The left shin of a small walking robot holds the ankle pitch servo and hangs from the knee. From the ankle axis at the servo's middle, the 20 mm wide case reaches 10 mm down and 30 mm up, with its floor 19.7 mm inward and a 12 mm collar reaching 20.8 mm outward; the floor has M2 screws 7 mm below and 27 mm above the axis, 7 mm fore and aft, an M3 pivot screw on the axis, and a lead 17 mm above it. The knee's yoke presents a flat, 20 mm deep face 32.5 mm above the axis, with countersunk M2 holes 5 mm fore and aft and 7 mm to each side, and the ankle's yoke turns at 24 mm outward and 22.9 mm inward. A blocked knee brings 1.47 N m through that upper face, and the yearly need is 300.

Only 2.5 mm lies between the servo's end and the knee's yoke. A 1.5 mm sheet fits there with 1 mm of room, so the shin is a channel of 5052-H32 whose two cheeks fold over the servo as tabs.

Each tab ends 1 mm from the middle and has two tapped M2 holes, so the yoke's screws go in from above and no nut is needed beside the servo. If the blocked knee twists both tabs alike, each sees 735 / (20 × 1.5² / 3) = 49 MPa of shear; one tab alone would see 98, against a shear yield of about 110. The threads are only 1.5 mm long, less than four turns, and are the point to watch after hard falls.

The outer cheek has a 12.4 mm fork for the collar, flared by 3° and opening at 45°. The servo slides in along it, and a notch in the inner cheek lets the lead follow. The web is at the front, with three lightening holes.

The part in CadQuery (millimetres):

```python
"""Left shin. The origin lies on the ankle axis, midway between the cheeks; +x points down, +y aft and +z outward."""

import math
import cadquery as cq

T = 1.5
BEND_R = T
M2 = 2
M2_CLEAR = 2.2
M3_CLEAR = 3.4
SERVO_W = 20
SERVO_NEAR, SERVO_FAR = 10, 30
INNER = 19.7  # half of a bracket's inside width
OUTER = INNER + T
COLLAR_D = 12
CASE_SCREWS = [(x, y) for x in (7, -27) for y in (-7, 7)]
LEAD_X = -17  # where the lead leaves the case's bottom
WEB_SCREWS = [(y, z) for y in (-5, 5) for z in (-7, 7)]  # the knee yoke's screws, tapped into the tabs: fore and aft, to each side
WEB = SERVO_W / 2 + 2 * T
FORK_W, FORK_FLARE = COLLAR_D + 0.4, 3
SLIDE = 45  # the servos of arms and shins slide in at this angle to their length
BIG_HOLE, SMALL_HOLE = 21, 8
WEB_HOLES = [(-10.5, 5, BIG_HOLE), (2.5, -12, SMALL_HOLE), (-23, -12, SMALL_HOLE)]  # along, across, diameter
SHIN_GAP, SHIN_TAB = 1, 1  # room between the servo and the tabs over it; the tabs end so far from the middle


def block(x0, x1, y0, y1, half_width):
    """A box between these x and y, to both sides of the middle."""
    return cq.Workplane("XY", origin=(x0, y0, 0)).box(x1 - x0, y1 - y0, 2 * half_width, centered=(False, False, True))


def fork(z, angle=0):
    """The flared slot in which a servo's collar slides home; it opens at this angle to x."""
    seat, mouth = FORK_W / 2, FORK_W / 2 + INNER * math.tan(math.radians(FORK_FLARE))
    plane = cq.Workplane("XY", origin=(0, 0, z))
    flare = plane.polyline([(0, -seat), (INNER, -mouth), (INNER, mouth), (0, seat)]).close().extrude(T)
    return plane.circle(seat).extrude(T).union(flare).rotate((0, 0, 0), (0, 0, 1), angle)


def lead_notch(z, angle):
    """Lets the lead under a servo follow, as its collar slides along a fork of this angle."""
    edge, floor = SERVO_W / 2 + 1, -3.5
    far, near = LEAD_X - 2.5, LEAD_X + 2
    slant = (edge - floor) / math.tan(math.radians(angle))
    return (
        cq.Workplane("XY", origin=(0, 0, z))
        .polyline([(far, edge), (far, floor), (near, floor), (near + slant, edge)])
        .close()
        .extrude(T)
        .edges("|Z and <Y")
        .fillet(2)
    )


def channel(x0, x1):
    """A servo bracket: the web lies at -y, and its bends clear the servo."""
    outside = block(x0, x1, -WEB, SERVO_W / 2, OUTER).edges("|X and <Y").fillet(2 * T)
    inside = block(x0, x1, T - WEB, SERVO_W / 2, INNER).edges("|X and <Y").fillet(T)
    return outside.cut(inside)


def make_left_shin():
    top = -SERVO_FAR - SHIN_GAP - T / 2
    end = SERVO_FAR - 1

    # two tabs carry the knee yoke
    tabs = (
        block(top - T / 2, 0, -SERVO_W / 2, SERVO_W / 2, OUTER)
        .edges("|Y and <X")
        .fillet(2 * T)
        .cut(block(top + T / 2, 0, -SERVO_W / 2, SERVO_W / 2, INNER).edges("|Y and <X").fillet(T))
        .cut(block(top - T / 2, 0, -SERVO_W / 2, SERVO_W / 2, SHIN_TAB))
    )

    web = cq.Workplane("XZ", origin=(0, -WEB, 0))
    brow = [(-end, INNER - BEND_R), (-end, BEND_R - INNER), (top - T / 2, BEND_R - INNER), (top - T / 2, 14), (-end - 0.5, INNER - BEND_R)]
    shin = channel(-end, SERVO_NEAR).union(tabs).union(web.polyline(brow).close().extrude(-T))
    for x, z, d in WEB_HOLES:
        shin = shin.cut(web.moveTo(x, z).circle(d / 2).extrude(-T))

    shin = shin.cut(fork(INNER, SLIDE))

    # under the servo: its four case screws, the pivot screw and the lead
    cheek = cq.Workplane("XY", origin=(0, 0, -OUTER))
    shin = (
        shin.cut(cheek.pushPoints(CASE_SCREWS).circle(M2_CLEAR / 2).extrude(T))
        .cut(cheek.circle(M3_CLEAR / 2).extrude(T))
        .cut(lead_notch(-OUTER, SLIDE))
    )

    yoke_screws = cq.Workplane("YZ", origin=(top + T / 2, 0, 0)).pushPoints(WEB_SCREWS).circle(M2 / 2).extrude(-T)
    return shin.cut(yoke_screws)


result = make_left_shin()
```
